Needed: the small gear that drives a servo's output wheel, 20,000 a year. The output wheel has 34 teeth of module 0.4, 20° pressure angle and shift -0.3, on an axis 9.8 mm away, and its 3.8 mm face starts 0.1 mm above a brass thrust face, the datum. The small gear turns on a fixed hardened pin of 1.99 mm, greased, at up to 283 rpm, and floats 0.05 mm at each end. A 26-tooth steel wheel, 2.0 mm thick, with its underside 4.2 mm above the datum, is fixed on it and brings in 0.38 N m at stall. The next gear on the pin starts at 6.25 mm. Play on the pin shows directly at the output, so it should be as small as will still run.

Centres of 9.8 mm at module 0.4 make 49 teeth, so this gear has 15, with a shift of +0.3 that thickens their roots. The teeth carry 0.38 N m / 3.0 mm = 127 N on a 3.8 mm face, roughly 200 MPa, and they mesh more often than the wheel's. 16MnCr5, case-hardened, gives them a hard skin over a tough core.

A hob cannot cut up to a larger wheel, so the wheel is a separate piece. The bar is turned and the teeth are hobbed over the whole 6.15 mm. The top 2.0 mm is turned to 6.3 mm against 7.04 below, which leaves toothed stubs that key into the wheel and a 0.37 mm shoulder that sets its height.

The bore is 2.00 mm, 0.01 over the pin. Hardening moves a reamed hole by about as much, so it is lapped to a gauge after the wheel is pressed on.

The part in build123d (millimetres):

```python
"""The small gear, with its underside on z = 0, which is 0.05 above the brass thrust face; the constants give heights in the servo, where that face lies at 12.7."""

import math
from typing import NamedTuple
from build123d import *

class Gear(NamedTuple):
    """Involute teeth, 2.25 modules deep, with one tooth on +x; backlash is what each is cut thin by."""

    module: float
    teeth: int
    shift: float
    backlash: float
    pressure_angle: float = 20.0

    @property
    def tip_d(self):
        return self.module * (self.teeth + 2 + 2 * self.shift)

    @property
    def root_d(self):
        return self.module * (self.teeth - 2.5 + 2 * self.shift)

    @property
    def base_d(self):
        return self.module * self.teeth * math.cos(math.radians(self.pressure_angle))

    def half_tooth(self, d):
        """Degrees from a tooth's middle to its flank, on the diameter d."""
        alpha, local = math.radians(self.pressure_angle), math.acos(min(self.base_d / d, 1))
        thickness = self.module * (math.pi / 2 + 2 * self.shift * math.tan(alpha)) - self.backlash
        return math.degrees(thickness / (self.module * self.teeth) + math.tan(alpha) - alpha - math.tan(local) + local)


class Mesh(NamedTuple):
    """A pinion and the wheel that it drives; z, face and coat are the wheel's, and backlash is what the coat leaves."""

    module: float
    pinion_teeth: int
    wheel_teeth: int
    shift: float
    z: float
    face: float
    backlash: float
    coat: float = 0.0

    @property
    def pinion(self):
        return Gear(self.module, self.pinion_teeth, self.shift, self.backlash / 2)

    @property
    def wheel(self):
        growth = self.coat / math.cos(math.radians(self.pinion.pressure_angle))  # half of the coat grows outward, on both flanks
        return Gear(self.module, self.wheel_teeth, -self.shift, self.backlash / 2 + growth)

    @property
    def centres(self):
        return self.module * (self.pinion_teeth + self.wheel_teeth) / 2

    @property
    def ratio(self):
        return self.wheel_teeth / self.pinion_teeth

    @property
    def top(self):
        return self.z + self.face


class CompoundGear(NamedTuple):
    """The wheel of one mesh, pressed onto the turned-down teeth of the next mesh's pinion."""

    driven: Mesh
    drives: Mesh
    bottom: float  # of the pinion, in the servo
    seat_d: float
    bore_d: float  # of the wheel, between its notches: clear of the pinion's root fillets
    pin_hole_d: float  # of the pinion, as lapped

    @property
    def top(self):
        return self.driven.top


FOURTH_MESH = Mesh(0.4, 10, 26, 0.4, 16.9, 2.0, 0.016)
FINAL_MESH = Mesh(0.4, 15, 34, 0.3, 12.8, 3.8, 0.016, coat=0.025)  # hard anodised
END_PLAY = 0.05
BUSH_TOP = 12.7
PIN_HOLE_D = 2.0
FOURTH_GEAR = CompoundGear(FOURTH_MESH, FINAL_MESH, BUSH_TOP + END_PLAY, 6.3, 5.7, PIN_HOLE_D)
EDGE = 0.1  # chamfer of turned edges


def polar(r, degrees):
    return r * math.cos(math.radians(degrees)), r * math.sin(math.radians(degrees))


def facing_up(z, x=0.0):
    return Plane((x, 0, z), x_dir=(1, 0, 0), z_dir=(0, 0, 1))


def half_section(points, x=0.0):
    """A face through (radius, z) points, to revolve about the upright at x."""
    with BuildSketch(Plane.XZ) as section:
        with BuildLine():
            Polyline([(x + r, z) for r, z in points], close=True)
        make_face()
    return section.sketch


def tooth_outline(gear, z=0.0):
    """A whole gear in plan: involute flanks, radial below the base circle."""
    pitch, start_d = 360 / gear.teeth, max(gear.base_d, gear.root_d)
    flank = [start_d + (gear.tip_d - start_d) * (k / 5) ** 1.5 for k in range(6)]
    root_r, foot = gear.root_d / 2, gear.half_tooth(start_d)
    with BuildSketch(facing_up(z)) as outline:
        with BuildLine():
            for middle in (k * pitch for k in range(gear.teeth)):
                rising, falling = ([polar(d / 2, middle + side * gear.half_tooth(d)) for d in flank] for side in (-1, 1))
                Spline(rising)
                ThreePointArc(rising[-1], polar(gear.tip_d / 2, middle), falling[-1])
                Spline(falling)
                ThreePointArc(polar(root_r, middle + foot), polar(root_r, middle + pitch / 2), polar(root_r, middle + pitch - foot))
                if start_d > gear.root_d:
                    Line(polar(root_r, middle - foot), rising[0])
                    Line(polar(root_r, middle + foot), falling[0])
        make_face()
    return outline.sketch


def pinion_profile(gear):
    """Outside of a compound gear's pinion, (radius, z) from its underside up: teeth, and seat of the wheel."""
    tip_r, seat_r = gear.drives.pinion.tip_d / 2, gear.seat_d / 2
    shoulder, top = gear.driven.z - gear.bottom, gear.top - gear.bottom
    return [(tip_r - EDGE, 0), (tip_r, EDGE), (tip_r, shoulder), (seat_r, shoulder), (seat_r, top - EDGE), (seat_r - EDGE, top)]


def bore_profile(d, height):
    """A through bore with both mouths broken, (radius, z) from the top down."""
    return [(d / 2 + EDGE, height), (d / 2, height - EDGE), (d / 2, EDGE), (d / 2 + EDGE, 0)]


gear = FOURTH_GEAR

height = gear.top - gear.bottom
with BuildPart() as pinion:
    revolve(half_section(pinion_profile(gear) + bore_profile(gear.pin_hole_d, height)), axis=Axis.Z)
    extrude(tooth_outline(gear.drives.pinion), amount=height, mode=Mode.INTERSECT)

result = pinion.part
```
